- Needed: the side member of the rectangular frame on top of a welded cabinet, 400 a year.
- Datum: the cabinet's front outer corner, x rearward, z = 0 at the frame's top.
- Two 40 x 40 mm posts end at z = -40 mm under the corners, at x = 0 to 40 and x = 345 to 385 mm.
- At both ends it meets a 40 mm square steel tube at right angles, and they share the corner squares over the posts.
- An 8 mm steel plate lies on the frame. A robot arm stands on that plate and can press 820 N onto this member, at worst midway between the posts.
- The corners are in plain view and get wet when the cart is wiped down.

The neighbours are 40 mm square tubes, so this is one too: S235, 2 mm wall, sawn from stock. Both ends are mitred at 45°, which leaves 385 mm along the outside and 305 mm along the inside. With butt joints, one tube at each corner would show an open end that needs a plug to keep water out. Mitres close every corner with the weld itself.

Taken as a simple beam between post centres, 820 N × 345 mm / 4 gives 71 N m. The section modulus is about 3,470 mm³, so the stress is 20 MPa, far below the steel's 235. Both saw cuts are alike, and one piece serves either side of the cabinet when turned round.

CAD program (CadQuery, mm):

```python
"""Top side rail. The origin is the tube's centre, at x = 192.5 and z = -20 from the cabinet's datum; the long outer side faces -y."""

import cadquery as cq

RAIL_W = 40
TUBE_WALL = 2
TUBE_R = 4
CABINET_L = 385

length = CABINET_L
height = RAIL_W
mitred = True
wall = TUBE_WALL

bore = (
    cq.Workplane("XY")
    .box(length, RAIL_W - 2 * wall, height - 2 * wall)
    .edges("|X")
    .fillet(TUBE_R - TUBE_WALL)
)
tube = (
    cq.Workplane("XY")
    .box(length, RAIL_W, height)
    .edges("|X")
    .fillet(TUBE_R - TUBE_WALL + wall)
    .cut(bore)
)
if mitred:
    half = (length - RAIL_W) / 2
    tube = tube.intersect(
        cq.Workplane("XY")
        .polyline([(-half - RAIL_W, -RAIL_W), (half + RAIL_W, -RAIL_W), (half - RAIL_W, RAIL_W), (RAIL_W - half, RAIL_W)])
        .close()
        .extrude(height, both=True)
    )

result = tube
```
